The tail joins a coolant hose to the body of a quick connector. Distances run back from its front end face.

- Hose: 6 mm bore, ear clamp; 5 l/min at no more than 5 m/s.
- Housing: its shoulder, 18.8 mm across, seats on the end face at 10 Nm. Behind the shoulder come an M16 × 0.75 thread, from 2 to 7.5 mm, and a smooth 14.85 mm spigot ending at 17.7 mm.
- An O-ring, 14.5 × 1.5 mm, seals on the spigot at 11 mm.
- A rod's foot, 13.85 mm across and 1.2 mm thick, stands centred with its back at 19 mm. Its four coolant holes lie within a 9.8 mm circle.
- A sliding sleeve of 21.4 mm bore covers the front 4.5 mm and stops against the end face, outside 19.5 mm diameter.
- Water-glycol at 20 bar, burst 50 bar. The complete connector may weigh 45 g.
- 5,000 a year.

Low mass and wet service lead me to 6061-T6, turned from bar in two chuckings and hard anodised, with the thread masked. A 5 mm bore keeps 5 l/min at 4.2 m/s. The barb's tip is 5.8 mm, so it enters the hose, and the crests are 7.6 mm, which stretches the hose by 27%. Four steep backs resist pull-off, and 0.8 mm of wall remains at their roots.

Inside, a drill-point funnel opens the bore to 10 mm, so all four holes of the foot are fed. A 14 mm register, 1 mm deep, centres the foot. The 15 mm seat has a 17.3 mm groove, which squeezes the O-ring by 18%. Seat, groove and thread are cut in one chucking to stay concentric, with a relief two pitches wide behind the thread.

The 21 mm body runs inside the sleeve with 0.2 mm a side. Two milled flats take a 19 mm spanner for the 10 Nm and end in a 1 mm radius.

The part in OpenSCAD (millimetres):

```openscad
/*
Tail, along z from the barb's tip (z = 0) to the front end face (z = 44.5), from which the brief measures back.

Outlines are (diameter, z).
*/

$fn = 96;

PLAY = 0.15;  // off the spanner flats, so that the spanner slips on over the hard anodising
EDGE = 0.2;
SMALL_EDGE = 0.1;
GROOVE_W = 1.8;
DRILL_POINT = 118;
POINT_SLOPE = 1 / tan(DRILL_POINT / 2);
BORE = 5;
BARBS = 4;
BARB_PITCH = 4.2;
BARB_RAMP = 3;
BARB_BACK = 0.2;
BARB_GULLET = 0.5;
BARB_ROOT = 6.6;
BARB_CREST = 7.6;
STEM_L = 23;
STEM_R = 0.4;
TIP_D = 6.4;
TIP_EDGE = 0.3;
TAIL_D = 21;
FLATS = 19 - PLAY;
FLAT_L = 9;
FLAT_R = 1;
TAIL_L = 44.5;  // its end lies under the sleeve
FUNNEL_D = 10;
FLOOR_Z = 25.5;
REGISTER_D = 14;  // REGISTER and SEAT take the rod's foot and the housing's spigot
REGISTER_L = 1;
SEAT_D = 15;
TAIL_GROOVE_D = 17.3;
TAIL_GROOVE_Z = 33.5;
THREAD = 16;  // M16 x 0.75, takes the housing
PITCH = 0.75;
THREAD_L = 7.5;
RELIEF_W = 2 * PITCH;
TAIL_RELIEF_D = 16.2;
THREAD_END = TAIL_L - THREAD_L;

function reverse(points) = [for (i = [len(points) - 1 : -1 : 0]) points[i]];

// The outline of an O-ring's groove with broken edges, centred on z.
function groove(face, root, z) =
    let (wall = [
        [face, GROOVE_W / 2 + SMALL_EDGE],
        [face + sign(root - face) * 2 * SMALL_EDGE, GROOVE_W / 2],
        [root, GROOVE_W / 2]
    ])
    concat(
        [for (p = wall) [p[0], z - p[1]]],
        [for (p = reverse(wall)) [p[0], z + p[1]]]
    );

GULLETS = [for (i = [0 : BARBS - 1]) (i + 1) * BARB_PITCH - BARB_GULLET];
STEM = [
    [TIP_D - 2 * TIP_EDGE, 0],
    [TIP_D, TIP_EDGE],
    for (i = [0 : BARBS - 1]) each [
        [BARB_CREST, i * BARB_PITCH + BARB_RAMP],
        [BARB_CREST, GULLETS[i] - BARB_BACK],
        [BARB_ROOT, GULLETS[i]],
        [BARB_ROOT, GULLETS[i] + BARB_GULLET]
    ],
    [BARB_CREST, BARBS * BARB_PITCH + BARB_RAMP],
    // the stem's foot
    for (a = [180 : -360 / $fn : 90])
        [BARB_CREST + 2 * STEM_R * (1 + cos(a)), STEM_L - STEM_R * (1 - sin(a))],
    [TAIL_D - 2 * EDGE, STEM_L],
    [TAIL_D, STEM_L + EDGE]
];
TAIL_BODY = [[TAIL_D, TAIL_L - EDGE], [TAIL_D - 2 * EDGE, TAIL_L]];
TAIL_BORE = [
    [BORE + 2 * SMALL_EDGE, 0],
    [BORE, SMALL_EDGE],
    [BORE, FLOOR_Z - (FUNNEL_D - BORE) / 2 * POINT_SLOPE],
    [FUNNEL_D, FLOOR_Z]
];
TAIL_SEAT = [
    [REGISTER_D, FLOOR_Z],
    [REGISTER_D, FLOOR_Z + REGISTER_L - EDGE],
    [REGISTER_D + 2 * EDGE, FLOOR_Z + REGISTER_L],
    [SEAT_D, FLOOR_Z + REGISTER_L]
];
TAIL_THREAD = [
    [SEAT_D, THREAD_END - RELIEF_W],
    [TAIL_RELIEF_D, THREAD_END - RELIEF_W],
    [TAIL_RELIEF_D, THREAD_END],
    [THREAD, THREAD_END],
    [THREAD, TAIL_L - EDGE],
    [THREAD + 2 * EDGE, TAIL_L]
];

// The solid that sweeps about z between two outlines.
module turned(outside, inside) {
    rotate_extrude()
        polygon([for (p = concat(outside, reverse(inside))) [p[0] / 2, p[1]]]);
}

// spanner flats, which run out in a radius
module flats() {
    for (side = [1, -1])
        translate([0, side * (FLATS + TAIL_D) / 2, STEM_L])
            rotate([90, 0, 90])
                linear_extrude(height = 2 * TAIL_D, center = true)
                    offset(r = FLAT_R)
                        offset(delta = -FLAT_R)
                            square([TAIL_D, 2 * FLAT_L], center = true);
}

difference() {
    turned(
        concat(STEM, TAIL_BODY),
        concat(TAIL_BORE, TAIL_SEAT, groove(SEAT_D, TAIL_GROOVE_D, TAIL_GROOVE_Z), TAIL_THREAD)
    );
    flats();
}
```
